Under a bench instrument, an opening of 109 x 136 mm in the floor must be closed by a piece that also carries the controller board, so that both come out together for service. From the middle of the opening (x forward, y right), the floor has M4 nuts at x ±44.5, y ±76; the board's four M3 fixing points lie at x -50 and 26, y ±60, and its underside must stand 8.5 mm above the floor's underside. The board measures 100 x 130 mm and reaches 7.5 mm over the floor behind the opening, so the cover must be able to slide 15 mm forward before it drops out. Plugs are pushed onto the board from above with up to 40 N, the bench is 12 mm below the floor, and 1,000 are made a year.

With 12 mm to the bench and no need for walls, a flat sheet under the floor does the job: 1.5 mm DC01, laser cut and zinc plated, without a bend. It measures 119 x 166 mm. That laps the opening by 5 mm at front and rear and by 15 mm at the sides, where the screws are. With these out, the flat sheet slides 15 mm forward under the floor; the board then clears the opening by 1.5 mm in front, 7.5 mm behind and 3 mm at each side, and comes down with the cover.

Taken as a strip between the screws, 152 mm apart, 40 N in the middle bends it 0.4 mm, at 40 x 152 / 4 / 44.6 = 34 MPa. That is stiff enough for plugging in.

Four holes of 4.2 mm take pressed-in standoffs 10 mm high. Measured from the cover's underside, 1.5 mm below the floor's, they bring the board to 8.5 mm. Four holes of 4.5 mm clear the M4 screws. The corners are rounded to 4 mm.

CAD program (build123d, mm):

```python
"""Service cover. The middle of the opening lies at x -95.5, y 35; z = 0 is the cover's underside, 1.5 below the floor's."""

from build123d import *

UP = (0, 0, 1)
DOWN = (0, 0, -1)
FRONT = (1, 0, 0)
SIDES = (-1, 1)
CUT = Mode.SUBTRACT
CLEAR = {3: 3.4, 4: 4.5}
SHEET_T = 1.5
BOARD_AT = (-107.5, 35)
BOARD = (100, 130)
BOARD_HOLES = [(sx * 38, sy * 60) for sx in SIDES for sy in SIDES]
SERVICE_X = (-150, -41)
SERVICE_W = BOARD[1] + 6
COVER_SCREWS = [(x, BOARD_AT[1] + s * (SERVICE_W / 2 + 8)) for x in (-140, -51) for s in SIDES]
BOARD_POSTS = [(BOARD_AT[0] + x, BOARD_AT[1] + y) for x, y in BOARD_HOLES]


def at(way, points):
    """Places whose z axis points that way."""
    return [Plane(p, x_dir=UP if way[2] == 0 else FRONT, z_dir=way).location for p in points]


def level(points, z):
    return [(x, y, z) for x, y in points]


def slab(x, y, z, r=0, taper=0, mode=Mode.ADD):
    """A block between the given limits, with upright corners of radius r; it narrows from z[0] to z[1] by taper."""
    face = Face.make_rect(x[1] - x[0], y[1] - y[0], Plane((sum(x) / 2, sum(y) / 2, z[0]), FRONT, UP if z[1] > z[0] else DOWN))
    extrude(face.fillet_2d(r, face.vertices()) if r else face, abs(z[1] - z[0]), taper=taper, mode=mode)


def rod(d, z, d_end=None, mode=Mode.ADD):
    """A cylinder or cone from z[0] to z[1] at the open locations."""
    with Locations(at(UP if z[1] > z[0] else DOWN, [(0, 0, z[0])])):
        if d_end:
            Cone(d / 2, d_end / 2, abs(z[1] - z[0]), align=(Align.CENTER, Align.CENTER, Align.MIN), mode=mode)
        else:
            Cylinder(d / 2, abs(z[1] - z[0]), align=(Align.CENTER, Align.CENTER, Align.MIN), mode=mode)


def holes(places, d, depth):
    with Locations(places):
        rod(d, (0, -depth), mode=CUT)


SERVICE_Y = (BOARD_AT[1] - SERVICE_W / 2, BOARD_AT[1] + SERVICE_W / 2)

with BuildPart() as cover:
    slab((SERVICE_X[0] - 5, SERVICE_X[1] + 5), (SERVICE_Y[0] - 15, SERVICE_Y[1] + 15), (0, SHEET_T), 4)
    holes(level(BOARD_POSTS, SHEET_T), 4.2, SHEET_T)
    holes(level(COVER_SCREWS, SHEET_T), CLEAR[4], SHEET_T)

result = cover.part
```
